Needed: the fixed outer column of a small telescopic camera mast on a robot's deck, 100 a year.

- It stands on a steel foot plate 75 mm square and 12 mm thick, to be joined permanently. Heights below count from that plate's top.
- A tube 60 mm square slides inside. Its lower guide can be shimmed for any square bore from 67.65 to 70.35 mm, and clears a weld bead in the middle of a side.
- A plastic guide collar closes the top at 427 mm. Its plug is 67 mm square and 22 mm deep, with a groove 1.5 mm deep down the middle of each side to clear the weld bead. It has to be centred in the bore, and has two shallow 4.5 mm dimples a side, 20 mm either side of the middle and 12 mm below the rim.
- Side load: 80 N at 1,006 mm, with the mast raised.
- Rain and hose spray get in at the top and must get out.

The inner guides accept the tolerances of ordinary structural tube, so there is no need for a machined or drawn column. I take square tube 75 × 75 × 3 mm in S235, saw it 427 mm long and weld it to the foot plate, whose outline it matches. Its nominal bore is 69 mm.

Strength is ample. The side load makes 80 × 1.006 = 80 N m at the foot; the tube's section modulus is about 19,000 mm³, so the stress is 4 MPa. The wall is there for the threads: 3 mm gives an M4 set screw four turns.

Eight such threads, two a side, face the collar's dimples. Their screws centre the collar in whatever bore the tube has, and pin it. A 5 mm drain hole sits just above the foot, 4 mm up to its middle, so water runs out down to the hole's lower edge. The last 1.5 mm, about 7 mL, stays on the foot until it dries. The outside is powder coated. The bore is left uncoated, and in that water bare steel would rust where the lower guide slides. So I have bore and foot brushed with water-resistant grease before the mast is assembled, and again at each service.

CAD program (OpenSCAD, mm):

```openscad
// Mast column. z = 0 is the foot plate's underside, 12 mm below the plate's top, from which the brief counts.

$fn = 96;

MAST_W = 75;
MAST_WALL = 3;
MAST_H = 439;
MAST_R = 6;
MAST_FOOT_T = 12;
COLLAR_SCREWS = [[-20, -12], [20, -12]];
FOUR_SIDES = [0, 90, 180, 270];
eps = 0.01;


// Puts children on the plane that touches a cylinder about Z; its y runs along the cylinder.
module radial(r, angle) {
    rotate([0, 0, angle])
        translate([r, 0, 0])
            rotate([90, 0, 90])
                children();
}

module holes(points, d, depth) {
    for (p = points)
        translate([p[0], p[1], -depth - eps])
            cylinder(d = d, h = depth + 2 * eps);
}

module rounded_square(w, r) {
    offset(r = r)
        square(w - 2 * r, center = true);
}

module box_tube(w, wall, z0, z1) {
    translate([0, 0, z0])
        linear_extrude(z1 - z0)
            difference() {
                rounded_square(w, MAST_R);
                rounded_square(w - 2 * wall, MAST_R - wall);
            }
}


difference() {
    box_tube(MAST_W, MAST_WALL, MAST_FOOT_T, MAST_H);  // powder coated outside, water-resistant grease in the bore
    for (angle = FOUR_SIDES)
        radial(MAST_W / 2, angle)
            holes([for (p = COLLAR_SCREWS) [p[0], MAST_H + p[1]]], 4, MAST_WALL);
    radial(MAST_W / 2, 90)
        holes([[0, MAST_FOOT_T + 4]], 5, MAST_WALL);  // drain
}
```
